One end of a drone's drill gantry runs on this saddle; 20 a year. Datum: cross tube's axis at mid-saddle; x outward, y up, z along the tube, in mm.

- Cross tube: 20 round, with a 5 wide rack up to x 13.6. Two slotted acetal liners, 24 outside and 20 long, run on it.
- Servo below: flange face at y −9, shaft at x 25.6. M2.5 screws at x 17.6 and 57.6, z ±11. Its horn is 20.5 across and its pinion 28.
- Two gantry tubes, 20 round, lie along x at y 27, z ±60. They end at x 8, with M5 threads. The tool deck's stop needs everything inward of x −27.
- A clip for a moving cable: 2.9 tapping screw, y 21, z −30.
- The beams are 500 apart; travel is 210, plus 13 a side for stops.

Loads: 140 N down from drilling, 200 N along z from the pinion. This saddle alone keeps the gantry square; the far one floats, 330 away. Dusty.

Keeping the gantry square asks for length. The saddle is 150 mm long, with its liners at the two ends, 130 mm between centres. Drag at the far saddle, 330 mm away, then loads each liner with only about 2.5 times that drag, and the slide doesn't jam.

The body is printed in PA12, as sleeve, servo wing and tube sockets point three ways. Print accuracy isn't enough for the guide, so the two 24 mm liner seats are reamed in line. Between them the bore is 22 mm and touches nothing. The reamer can't pass it, so each seat is cut from its own end, with the reamer's bar guided through the other. Seats printed at 24 mm would leave the reamer nothing to cut, so they are printed at 23.5 mm, and 2 mm deeper than the liners to make room for the reamer's lead. A screw through a small boss locates each liner.

The gantry tubes are glued in 20.4 mm sockets, 35 mm deep, against a 4 mm floor with a hole for the end screw. Webs carry their 70 N each down to the sleeve.

The servo's wing is 3 mm thick with a 2 mm rib along each side of the servo, since 200 N at the pinion tries to twist it. A 33 mm recess clears the pinion.

CAD program (CadQuery, mm):

```python
"""Driven saddle."""

import cadquery as cq

SIDES = (-1, 1)
GLUE_GAP, LEAD_IN = 0.4, 0.5  # on the diameter of a bonded socket, and the chamfer at its mouth
WALL = 2
PILOT = 2.3
SERVO_HOLES = [(x, y) for x in (-8, 32) for y in (-11, 11)]
HORN_D = 20.5
MODULE = 1
TEETH = 26
GUIDE_D = 20
FLAT_X = 9.6
RACK_H = 4
PITCH_R = MODULE * TEETH / 2
PINION_X = FLAT_X + RACK_H - MODULE + PITCH_R
SERVO_SEAT, WING_T, WING_END, WING_HALF, PINION_ROOM = 9, 3, 62, 15, 33
LINER_D = 24
LINER_L = 20
RACK_WAY = 6.5
REAM_STOCK, REAM_RUN_OUT = 0.5, 2  # left on the diameter of a printed seat, to be reamed to LINER_D, and room past its end for the reamer's lead
END_FLOOR = 4
BUFFER_T = 3
TABLE_X = 150
CROSS_X, GANTRY_Y, GANTRY_Z, GANTRY_END = 165, 60, 27, 8
SADDLE_L = 150
DECK_L = 120
SLEEVE_D = 30
SLEEVE_BOSS = 20
SADDLE_CLIP = (21, -30)


def both(half):
    return (-half, half)


HORN_ROOM, WING_HOLE = HORN_D + 1.5, 2.9
WING_HOLES = [(PINION_X + x, z) for x, z in SERVO_HOLES]


def liner_middles(length):
    return both((length - LINER_L) / 2)


def slide_sleeve(length):
    """The printed body of a table slide, with a way for the rack and a wing for the servo."""
    sleeve = (
        cq.Workplane("XY")
        .circle(SLEEVE_D / 2)
        .extrude(length / 2, both=True)
        .union(
            cq.Workplane("XZ")
            .pushPoints([(0, z) for z in liner_middles(length)])
            .circle(4)
            .extrude(SLEEVE_BOSS)
        )
        .union(
            cq.Workplane("XY").box(
                FLAT_X + RACK_H + 3, RACK_WAY + 2 * WALL, length, centered=(False, True, True)
            )
        )
        .union(
            cq.Workplane("XZ")
            .workplane(offset=SERVO_SEAT - WING_T)
            .polyline([(6, -36), (WING_END + 1, -WING_HALF - 4), (WING_END + 1, WING_HALF + 4), (6, 36)])
            .close()
            .extrude(WING_T)
        )
    )
    for side in SIDES:
        sleeve = sleeve.union(
            cq.Workplane("XY")
            .workplane(offset=side * (WING_HALF + 2))
            .polyline([(6, -SERVO_SEAT), (WING_END, -SERVO_SEAT), (WING_END, -4), (6, 10)])
            .close()
            .extrude(side * 2)
        )
    return sleeve


def sleeve_room(length):
    room = cq.Workplane("XY").circle(GUIDE_D / 2 + 1).extrude(length / 2, both=True)
    for z in liner_middles(length):
        room = room.union(
            cq.Workplane("XY", origin=(0, 0, z))
            .circle((LINER_D - REAM_STOCK) / 2)
            .extrude(LINER_L / 2 + REAM_RUN_OUT, both=True)
        ).union(
            cq.Workplane("XZ").center(0, z).circle(PILOT / 2).extrude(SLEEVE_BOSS)
        )
    wing_top = cq.Workplane("XZ").workplane(offset=SERVO_SEAT - WING_T)
    return (
        room.union(
            cq.Workplane("XY").box(
                FLAT_X + RACK_H + 1, RACK_WAY, length, centered=(False, True, True)
            )
        )
        .union(
            wing_top.moveTo(PINION_X, 0)
            .circle(PINION_ROOM / 2)
            .extrude(-(SLEEVE_D / 2 + SERVO_SEAT - WING_T))
        )
        .union(cq.Workplane("XZ").moveTo(PINION_X, 0).circle(HORN_ROOM / 2).extrude(SERVO_SEAT))
        .union(wing_top.pushPoints(WING_HOLES).circle(WING_HOLE / 2).extrude(WING_T))
    )


SOCKET_FACE = TABLE_X / 2 + DECK_L / 2 + BUFFER_T - CROSS_X
SOCKET_END = GANTRY_END + END_FLOOR

sockets = [(GANTRY_Z, z) for z in both(GANTRY_Y)]
part = slide_sleeve(SADDLE_L).union(
    cq.Workplane("YZ")
    .workplane(offset=SOCKET_FACE)
    .pushPoints(sockets)
    .circle(GUIDE_D / 2 + 3)
    .extrude(SOCKET_END - SOCKET_FACE)
)
for z in both(GANTRY_Y):
    part = part.union(
        cq.Workplane("XY", origin=(0, 0, z))
        .polyline([(SOCKET_FACE + 4, GANTRY_Z), (SOCKET_FACE + 4, 17), (-10, 4), (10, 4), (10, GANTRY_Z)])
        .close()
        .extrude(9, both=True)
    )

clip = cq.Workplane("XZ", origin=(0, SADDLE_CLIP[0], SADDLE_CLIP[1]))
part = (
    part.union(clip.circle(5).extrude(SADDLE_CLIP[0]))
    .cut(clip.circle(PILOT / 2).extrude(8.5))
    .cut(sleeve_room(SADDLE_L))
)

# sockets with a lead-in at the mouth and a screw hole through the floor
socket_r = (GUIDE_D + GLUE_GAP) / 2
for y, z in sockets:
    part = part.cut(
        cq.Workplane("XY", origin=(0, y, z))
        .polyline(
            [
                (SOCKET_FACE, 0),
                (SOCKET_FACE, socket_r + LEAD_IN),
                (SOCKET_FACE + LEAD_IN, socket_r),
                (GANTRY_END, socket_r),
                (GANTRY_END, 5.5 / 2),
                (SOCKET_END, 5.5 / 2),
                (SOCKET_END, 0),
            ]
        )
        .close()
        .revolve(360, (0, 0, 0), (1, 0, 0))
    )

result = part
```
